The hood forms the front half of a pool robot's upper shell, and passes the carrying load from the top panel to the chassis.

Datum: x from the middle, y tailward from midway between the axles; z up, axles at 83.

- Chassis posts at (±128, −91), top z = 198.5, with 7.3 mm sockets 3.5 mm deep, whose floors are at z = 195, and 4 mm holes from below. They take 75 N each.
- Fender top at z = 175, with screw slots at (±153, −14). Gear plates at x = ±142 to ±157, y = −46.5, under the same height, must be held down.
- Tracks: from x = ±153 outward, 85 mm round the axles.
- Top panel: 2.2 mm thick, 265 wide, front edge y = −143. Its face is a cylinder of 235 radius, crest at y = 2, z = 240.5. Bosses of 7 mm end at (±124, −14, 226), (±110, −110, 197) and (±42, −133.5, 183).
- Sensor dome: 17.5 mm, facing forward at x = 0, z = 173; screws at (±16, −139.5).
- Rear shell starts at y = 6; the chassis's edge is at z = 156.
- Filter lid: behind the top panel, from y = 6.4. It hinges at y = 15, z = 233.5, and its front edge swings down as far forward as y = 4.
- Sun, pool water. 100,000 a year.

A large visible shell at this volume is injection moulded. ABS gives a good surface; paint protects it from the sun.

The 3 mm walls lean inward toward the top, so they leave the mould freely. Over the tracks the lower edge arches at 86.5 mm from the axles, 1.5 mm clear of them.

The panel lies in a rebate 2.3 mm deep, with 0.4 mm round its edge. Its six bosses stand in cups, screwed from below, so the top shows no screws. Ribs tie the cups to the walls.

Two ribbed bosses stand in the chassis posts' sockets. They locate the hood and take the lift: 75 N on a 3.5 mm screw is about 1 MPa in the thread. Two smaller bosses are screwed through the fender's slots.

A finger on each side ends 0.1 mm above the gear plate and keeps it down. The dome's hole faces forward and needs the mould's only slide.

The part in CadQuery (millimetres):

```python
"""Hood."""

from math import dist, radians, tan
import cadquery as cq

SIDES = (-1, 1)  # right, left
DRAFT, FINE_DRAFT = 1, 0.6
PILOT = {2.9: 2.3, 3.5: 2.8}
CLEAR = {3.5: 4.0}
BOSS = {2.9: 6.0, 3.5: 7.0}
WHEELBASE, AXLE_Z = 185, 83
AXLE_Y = WHEELBASE / 2
MODULE = 2
RING_TEETH = 66
PINION_TEETH = 20
DRIVE_Y = -AXLE_Y + MODULE * (RING_TEETH - PINION_TEETH) / 2
SKIN, HOOD_WALL, LEDGE, HEM_Z, ARCH_R, SEAM_Y, SEAM_GAP = 2.2, 3, 1.8, 156, 86.5, 6, 0.6
WAIST = [(0, -159), (55, -158), (100, -155), (128, -149), (146, -135), (156, -108), (161.5, -55), (163, 0), (162, 55), (158.5, 105), (151, 136), (132, 154), (90, 161), (0, 163)]
CREASE = [162, 162, 162, 162.5, 164.5, 172, 183, 186.5, 180.5, 171, 162, 161, 161, 161]  # heights at which the walls start to lean in
FLANKS = {
    210: [(0, -136), (41.5, -135.5), (76, -132.5), (99.5, -127), (121.5, -116), (138.5, -96), (150, -52.5), (153.5, 0), (149, 52.5), (138, 95.5), (121, 119.5), (97.5, 130.5), (58.5, 135.5), (0, 137)],
    246: [(0, -115), (30, -114.5), (55.5, -112), (76, -108), (99.5, -98.5), (119, -82), (131, -48.5), (135, 0), (129.5, 49), (115.5, 85), (95, 105), (69, 112), (36, 114), (0, 115)],
}
TOP = [(0, -143), (45, -141.5), (83, -136), (103, -127.5), (118, -113), (127.5, -90), (132, -50), (132.5, 0), (130, 50), (125, 90), (117, 116), (103, 131), (65, 139), (0, 141)]
CROWN = (2, 240.5, 235)
DOME_Y, DOME_Z, DOME_D, DOME_EAR = -154.5, 173, 17.5, (16, 15)
PANEL_END = 4.6
HINGE_Y = 15
PANEL_SCREWS = [(124, -14, 226), (110, -110, 197), (42, -133.5, 183)]  # x, y and the height of the seat
PANEL_RIB_WAYS = (0, -40, -85)
SHELL_SCREW_X = 153
HOOD_SCREWS = (-14,)
HOOD_POST = (128, -91, 195)
POST_SOCKET = 3.5
FENDER_R = 89.5
FENDER = 2.5


def slope(angle):
    return tan(radians(angle))


def slab(x0, x1, y0, y1, z0, z1):
    return cq.Workplane("XY").box(x1 - x0, y1 - y0, z1 - z0, centered=False).translate((x0, y0, z0))


def group(shapes):
    return cq.Workplane(obj=cq.Compound.makeCompound(shapes))


def pin(d, tip, root, x=0, y=0, draft=FINE_DRAFT):
    """A round boss or hole along z: d across at its tip, and wider toward its root."""
    plane, long = cq.Plane((x, y, tip), (1, 0, 0), (0, 0, root - tip)), abs(root - tip)
    if draft:
        solid = cq.Solid.makeCone(d / 2, d / 2 + long * slope(draft), long)
    else:
        solid = cq.Solid.makeCylinder(d / 2, long)
    return solid.moved(cq.Location(plane))


def pilot(size, floor, mouth, x=0, y=0):
    """The cored hole for a screw of that size, along z; it has its true size 5 from the mouth."""
    return pin(PILOT[size] - 2 * (abs(mouth - floor) - 5) * slope(FINE_DRAFT), floor, mouth, x, y)


def pad(w, h, tip, root, x=0, y=0, draft=DRAFT):
    """A rib, lug or pocket along z: w by h at its tip, and wider toward its root."""
    more = abs(root - tip) * slope(draft)
    return (
        cq.Workplane("XY", origin=(x, y, tip))
        .rect(w, h)
        .workplane(offset=root - tip)
        .rect(w + 2 * more, h + 2 * more)
        .loft(ruled=True)
        .val()
    )


def mirrored(points):
    return [(s * x, *rest) for x, *rest in points for s in SIDES]


def outline(half, heights, inset=0, spaced_as=None):
    """The smooth closed curve through a half plan and its mirror image, each point at its own height."""
    spaced = spaced_as or half
    steps = [dist(a, b) for a, b in zip(spaced, spaced[1:])]
    run = [sum(steps[:k]) for k in range(len(spaced))]

    def tangents(points):
        ends = [cq.Vector(points[1].x / steps[0], 0, 0), cq.Vector(-points[-2].x / steps[-1], 0, 0)]
        curve = cq.Edge.makeSpline(points, tangents=ends, parameters=run, scale=False)._geomAdaptor()
        return [cq.Vector(curve.DN(u, 1)) for u in run]

    points = [cq.Vector(x, y, z) for (x, y), z in zip(half, heights)]
    points = [p + cq.Vector(0, 0, 1).cross(way).normalized() * inset for p, way in zip(points, tangents(points))]
    ways = tangents(points)
    spans = [[points[k], points[k] + ways[k] * (step / 3), points[k + 1] - ways[k + 1] * (step / 3), points[k + 1]] for k, step in enumerate(steps)]
    spans += [[cq.Vector(-p.x, p.y, p.z) for p in reversed(span)] for span in reversed(spans)]
    return cq.Wire.assembleEdges([cq.Edge.makeBezier(span) for span in spans])


def upright(half, inset, z0=140, z1=260):
    """A half plan raised into a solid."""
    face = cq.Face.makeFromWires(outline(half, [z0] * len(half), inset))
    return cq.Workplane(obj=cq.Solid.extrudeLinear(face, cq.Vector(0, 0, z1 - z0)))


def crown(which, depth=0):
    """All that lies under a top surface, lowered by depth."""
    y, z, r = which
    return cq.Workplane("YZ", origin=(-250, y, z - r)).circle(r - depth).extrude(500)


def stadium(r, x0, x1):
    """The outline round both axles, of radius r."""
    return cq.Workplane("YZ", origin=(x0, 0, AXLE_Z)).slot2D(WHEELBASE + 2 * r, 2 * r).extrude(x1 - x0)


def shell_body(depth=0):
    """The leaning walls of hood and rear shell, shrunk by depth, with the upright facet along their hem."""
    hem = outline(WAIST, [140] * len(WAIST), depth - 0.8)
    crease = outline(WAIST, [z - 0.2 * depth for z in CREASE], depth)
    flanks = [outline(half, [z] * len(half), 1.1 * depth, WAIST) for z, half in FLANKS.items()]
    lofts = [cq.Solid.makeLoft([hem, crease], True), cq.Solid.makeLoft([crease, *flanks])]
    walls = [face for loft in lofts for face in loft.Faces() if face.geomType() != "PLANE"]
    ends = [cq.Face.makeFromWires(hem), cq.Face.makeFromWires(flanks[-1])]
    return cq.Workplane(obj=cq.Solid.makeSolid(cq.Shell.makeShell([*walls, *ends])).fix())


def under_hem():
    """All that lies below the shell's hem, which arches over the tracks."""
    return slab(-250, 250, -250, 250, 100, HEM_Z).union(stadium(ARCH_R, -250, 250))


def shell():
    """Hood and rear shell before they are parted: walls, rim, and the ledge for panel and lid."""
    room = shell_body(HOOD_WALL).intersect(crown(CROWN, SKIN + 0.1 + LEDGE))
    rebate = upright(TOP, -0.4).cut(crown(CROWN, SKIN + 0.1))
    return (
        shell_body()
        .intersect(crown(CROWN))
        .cut(room)
        .cut(rebate)
        .cut(upright(TOP, 5, z0=175))
        .cut(under_hem())
        .cut(slab(-133.2, 133.2, PANEL_END - 1, HINGE_Y + 2, 232.5, 250))  # the lid's front edge swings down here
    )


def hem_boss(y):
    """A boss on the left wall, for a screw from under the chassis's fender."""
    foot = AXLE_Z + FENDER_R + FENDER
    hole = cq.Workplane(obj=pilot(3.5, 210, foot, SHELL_SCREW_X, y)).intersect(shell_body(HOOD_WALL + 0.3))
    return (
        cq.Workplane(obj=pin(BOSS[3.5] - 0.4, foot, 225, SHELL_SCREW_X, y))
        .union(pad(14, 1.6, foot + 1, 225, SHELL_SCREW_X + 7, y, draft=FINE_DRAFT))
        .intersect(shell_body(HOOD_WALL / 2))
        .cut(hole)
    )


def post_boss(post, ways, skin):
    """A boss that stands in the socket of a chassis post on the left, with ribs these ways; its hole leaves this skin."""
    x, y, foot = post
    hole = (
        cq.Workplane(obj=pilot(3.5, foot + 32, foot, x, y))
        .intersect(shell_body(HOOD_WALL - 0.6))
        .intersect(crown(CROWN, skin))
    )
    boss = cq.Workplane(obj=pin(BOSS[3.5], foot, foot + 35, x, y))
    for way in ways:
        rib = pad(24, 1.5, foot + POST_SOCKET + 1, foot + 35, 12, draft=FINE_DRAFT)
        boss = boss.union(rib.moved(cq.Location((x, y, 0), (0, 0, 1), way)))
    return boss.intersect(shell_body(HOOD_WALL / 2)).intersect(crown(CROWN, SKIN + 0.3)).cut(hole)


def hood_cups(depth=0):
    """The cups in which the top panel's bosses stand."""
    return [pin(12.6 - 2 * depth, z - 2 + depth, 245, x, y, DRAFT) for x, y, z in mirrored(PANEL_SCREWS)]


def dome_bosses(d):
    return [pin(d, DOME_Z + 1, 200, s * DOME_EAR[0], DOME_Y + DOME_EAR[1]) for s in SIDES]


bosses = group([*hood_cups(), *dome_bosses(BOSS[2.9])]).intersect(crown(CROWN, SKIN + 0.3))

# from each cup to the wall
ribs = (
    group([
        pad(30, 1.3, z - 1, 245, 20.3, draft=FINE_DRAFT).moved(cq.Location((x, y, 0), (0, 0, 1), way + turn))
        for (x, y, z), way in zip(PANEL_SCREWS, PANEL_RIB_WAYS)
        for turn in (-32, 32)
    ])
    .intersect(shell_body(HOOD_WALL / 2))
    .intersect(crown(CROWN, SKIN + 1))
)

# holds the gear plate down
finger = cq.Workplane(
    obj=pad(16, 1.6, AXLE_Z + FENDER_R + FENDER + 0.1, 215, 158, DRIVE_Y, draft=FINE_DRAFT)
).intersect(shell_body(HOOD_WALL / 2))

hood = shell().intersect(slab(-200, 200, -200, SEAM_Y - SEAM_GAP / 2, 140, 260)).union(bosses)
for part in (finger, ribs, post_boss(HOOD_POST, (-45, 30), SKIN + LEDGE + 0.3), *(hem_boss(y) for y in HOOD_SCREWS)):
    hood = hood.union(part).union(part.mirror("YZ"))

screw_holes = group([pin(CLEAR[3.5], z - 3, z + 1, x, y, 0) for x, y, z in mirrored(PANEL_SCREWS)])
dome_pilots = group(
    [pilot(2.9, 200, DOME_Z, s * DOME_EAR[0], DOME_Y + DOME_EAR[1]) for s in SIDES]
).intersect(crown(CROWN, SKIN + 1.5))
dome_hole = pin(DOME_D + 0.3, -DOME_Y - 9, 170, 0, DOME_Z).moved(cq.Location(cq.Plane.named("XZ")))
hood = hood.cut(group(hood_cups(2))).cut(screw_holes).cut(dome_pilots).cut(dome_hole)

result = hood
```
